Frame of a stage that slides wet sample cells through a light beam at y 208. 150 a year. Millimetres: x from centreline, y from motor end, depths from top.
- Instrument: 4 mm pins (8,208), (8,112); M4 screws (11,95), (11,275).
- Spacer below: M3 (±13,148), (±13,248).
- Guide rail: x −14, 9 wide, y 91–286; ten M3 from y 98.5, every 20.
- Bearing housing: M3 (±14.5,51), (±14.5,79.5); 3 mm dowels (±14.5,65).
- Rear support, y 290.5: M3 x −13, 8; 3 mm dowels x −6.5, 1.5.
- End wall: M3 (±13,318.5). Posts: M2.5 (±21,9.5), (±21,16.5). Stops: M3 (14.5,123), (12.5,257.5).
- Motor: y 8–34, 35 wide, 3.5 deep. Its plate: y 34–40, 36.2 wide, 4 deep.
- Five 1.1 mm leads: x 21.5, y 26–312; M2.5 clips x 15.5, y 105, 160, 235.
- Board: M2 (−18.5,309.7), (−1,309.7).
- Side strips: tongues 12×1.2, 1 deep, x ±25.6, y 128.25, 182.25, 236.25.
- Spills drain.

Rail, bearings and instrument pins must agree with each other, so every locating feature is milled from the top in one set-up. The plate is 6061-T6, 328 × 56 × 6 mm, anodised.

The motor sets the thickness: its well is 4 mm deep and leaves 2 mm. The rail lies in a seat 9.05 mm wide and 0.5 mm deep, which keeps it straight. Dowel holes are reamed to 2.97 mm, to grip.

The pin at the beam gets a round 4.02 mm hole, which fixes the position. The other gets a slot 6 mm long, which stops rotation but tolerates the pins' spacing.

The leads lie in a groove 5 mm wide and 3 mm deep. Three 14 mm openings drain it through the plate, and one of them also drains a shallow sump under the board. Screws from below are counterbored or countersunk, so the underside stays flat for the spacer.

The part in CadQuery (millimetres):

```python
"""Base plate."""

import cadquery as cq

CLEAR = {2: 2.4, 2.5: 2.9, 3: 3.4, 4: 4.5}
COUNTERSINK = {2.5: 5.6, 3: 6.72}  # ISO 10642
COUNTERBORE_D, COUNTERBORE_DEPTH = 6.2, 3.3  # for M3
DOWEL_PRESS = 2.97
EDGE = 0.5
LEAD_IN = 0.5
BASE_L, BASE_W, BASE_T, BASE_CORNER = 328, 56, 6, 5
BEAM_Y = 208  # the host's beam
PAD_SCREWS = [(x, y) for x in (-13, 13) for y in (-60, 40)]
HOST_HOLES, HOST_HEAD_D, HOST_HEAD_DEPTH = [(11, -113), (11, 67)], 8, 4.2  # the host's M4 screws: both lie open at cells 5, 6 and 7
HOST_PINS = [(8, 0), (8, -96)]
PIN_SEAT_D = 4.02
PIN_SLOT_L = 6
GROOVE_X, GROOVE_W, GROOVE_DEPTH, GROOVE_Y, GROOVE_R = 21.5, 5, 3, (26, 312), 2.3  # for the motor's leads
DRAIN_Y, DRAIN_L = (94, 278, 304), 14  # spills leave the groove through the base
CLIP_X = 15.5
CLIP_Y = (105, 160, 235)
SHEET_T = 1.2
COVER_W = 50
INNER_W = COVER_W - 2 * SHEET_T
REAR_COVER_Y = 323
POST_SCREW_Y = 9.5
STRIP_SCREW_Y = (75, 289.5)
STRIP_Y = sum(STRIP_SCREW_Y) / 2
TONGUES = (-54, 0, 54)
SLOT_X, SLOT_W, SLOT_L, SLOT_DEPTH = (COVER_W + SHEET_T) / 2, 1.5, 15, 2
POST_W = 5.6
POST_FEET = (0, 7)
POST_X = (INNER_W - POST_W) / 2
MOTOR_Y = 34
WELL_W, WELL_Y, WELL_DEPTH, WELL_R = 36.4, (5.2, 43.5), 4, 2.6  # in the base
PLATE_T = 6
HOUSING_Y = MOTOR_Y + PLATE_T
HOUSING_SCREWS = [(x, y) for x in (-14.5, 14.5) for y in (11, 39.5)]
HOUSING_DOWELS = [(-14.5, 25), (14.5, 25)]
SUPPORT_Y = 286.5
SUPPORT_T = 8
SUPPORT_SCREWS, SUPPORT_DOWELS = (-13, 8), (-6.5, 1.5)
END_WALL_T, END_WALL_SCREWS = 9, (-13, 13)
END_WALL_Y = REAR_COVER_Y - END_WALL_T
NUT_Y = 166
RAIL_X = -14
RAIL_Y = 91
RAIL_L = 195
RAIL_W = 9
RAIL_SEAT = 0.5
RAIL_HOLES = [7.5 + 20 * k for k in range(10)]
EAR_T = 8.5
CELLS, CELL_PITCH = 8, 16
CELL_Y = [(k - (CELLS - 1) / 2) * CELL_PITCH for k in range(CELLS)]
HOLDER_Y = 188
OVERTRAVEL = 3
STATIONS = [BEAM_Y - HOLDER_Y - y for y in CELL_Y]
STROKE = (STATIONS[-1] - OVERTRAVEL, STATIONS[0] + OVERTRAVEL)
BUFFER_D = 8
BUFFER_X = (14.5, 12.5)
BUFFER_Y = (NUT_Y + STROKE[0] - BUFFER_D / 2, NUT_Y + EAR_T + STROKE[1] + BUFFER_D / 2)
BUFFERS = list(zip(BUFFER_X, BUFFER_Y))
SUMP_W, SUMP_Y, SUMP_DEPTH = 46, (295, 313.5), 1.5
JUNCTION, JUNCTION_HOLES = (0, 304.5), [(-18.5, 5.2), (-1, 5.2)]


def both(width):
    return -width / 2, width / 2


def cut_corners(xs, ys, corner):
    """The corners of a rectangle whose own corners are cut off."""
    (x0, x1), (y0, y1), c = xs, ys, corner
    return [(x0 + c, y0), (x1 - c, y0), (x1, y0 + c), (x1, y1 - c), (x1 - c, y1), (x0 + c, y1), (x0, y1 - c), (x0, y0 + c)]


def pocket(points, width, length, radius, depth):
    """Blocks with rounded corners that reach down from the top face."""
    return cq.Workplane("XY").pushPoints(points).rect(width, length).extrude(-depth).edges("|Z").fillet(radius)


BASE_OUTLINE = cut_corners(both(BASE_W), (0, BASE_L), BASE_CORNER)
HOUSING_FEET = [(x, HOUSING_Y + y) for x, y in HOUSING_SCREWS]
SUPPORT_FEET = [(x, SUPPORT_Y + SUPPORT_T / 2) for x in SUPPORT_SCREWS]
END_WALL_FEET = [(x, END_WALL_Y + END_WALL_T / 2) for x in END_WALL_SCREWS]
POST_HOLES = [(x, POST_SCREW_Y + y) for x in (-POST_X, POST_X) for y in POST_FEET]
BASE_DOWELS = [(x, HOUSING_Y + y) for x, y in HOUSING_DOWELS] + [(x, SUPPORT_Y + SUPPORT_T / 2) for x in SUPPORT_DOWELS]
BOARD_FEET = [(JUNCTION[0] + x, JUNCTION[1] + y) for x, y in JUNCTION_HOLES]
PIN_HOLE, PIN_SLOT = [(x, BEAM_Y + y) for x, y in HOST_PINS]
BASE_THREADS = {
    3: [(RAIL_X, RAIL_Y + y) for y in RAIL_HOLES] + [(x, BEAM_Y + y) for x, y in PAD_SCREWS] + BUFFERS,
    2.5: [(CLIP_X, y) for y in CLIP_Y],
    2: BOARD_FEET,
}
SLOTS = [(x, STRIP_Y + y) for x in (-SLOT_X, SLOT_X) for y in TONGUES]
RAIL_SEAT_W, RAIL_SEAT_Y, RAIL_SEAT_R = RAIL_W + 0.05, (RAIL_Y - 3, RAIL_Y + RAIL_L + 3), 2.6


def under(points):
    """Places on the bottom face, whose y axis runs backwards."""
    return [(x, -y) for x, y in points]


part = cq.Workplane("XY").polyline(BASE_OUTLINE).close().extrude(-BASE_T)
part = part.faces(">Z").edges().chamfer(EDGE)
for x, width, (y0, y1), radius, depth in (
    (0, WELL_W, WELL_Y, WELL_R, WELL_DEPTH),
    (RAIL_X, RAIL_SEAT_W, RAIL_SEAT_Y, RAIL_SEAT_R, RAIL_SEAT),
    (GROOVE_X, GROOVE_W, GROOVE_Y, GROOVE_R, GROOVE_DEPTH),
    (0, SUMP_W, SUMP_Y, WELL_R, SUMP_DEPTH),
):
    part = part.cut(pocket([(x, (y0 + y1) / 2)], width, y1 - y0, radius, depth))
part = part.pushPoints(SLOTS).slot2D(SLOT_L, SLOT_W, 90).cutBlind(-SLOT_DEPTH)
part = part.cut(pocket([(GROOVE_X, y) for y in DRAIN_Y], GROOVE_W, DRAIN_L, GROOVE_R, BASE_T))

# the host's pins enter from below
part = part.pushPoints([PIN_HOLE]).circle(PIN_SEAT_D / 2).cutBlind(-BASE_T)
part = part.pushPoints([PIN_SLOT]).slot2D(PIN_SLOT_L, PIN_SEAT_D, 90).cutBlind(-BASE_T)
pin_edges = cq.selectors.BoxSelector(
    (PIN_SLOT[0] - 4, PIN_SLOT[1] - 5, -BASE_T - 0.1),
    (PIN_HOLE[0] + 4, PIN_HOLE[1] + 5, -BASE_T + 0.1),
)
part = part.edges(pin_edges).chamfer(LEAD_IN)

# holes from the top
for d, points in BASE_THREADS.items():
    part = part.pushPoints(points).hole(d)
part = part.pushPoints(BASE_DOWELS).cskHole(DOWEL_PRESS, DOWEL_PRESS + 2 * 0.3, 90)
part = part.pushPoints([(x, BEAM_Y + y) for x, y in HOST_HOLES]).cboreHole(CLEAR[4], HOST_HEAD_D, HOST_HEAD_DEPTH)

# holes from below
part = (
    part.faces("<Z").workplane(origin=(0, 0, 0))
    .pushPoints(under(HOUSING_FEET + SUPPORT_FEET)).cboreHole(CLEAR[3], COUNTERBORE_D, COUNTERBORE_DEPTH)
    .pushPoints(under(END_WALL_FEET)).cskHole(CLEAR[3], COUNTERSINK[3], 90)
    .pushPoints(under(POST_HOLES)).cskHole(CLEAR[2.5], COUNTERSINK[2.5], 90)
)

result = part
```
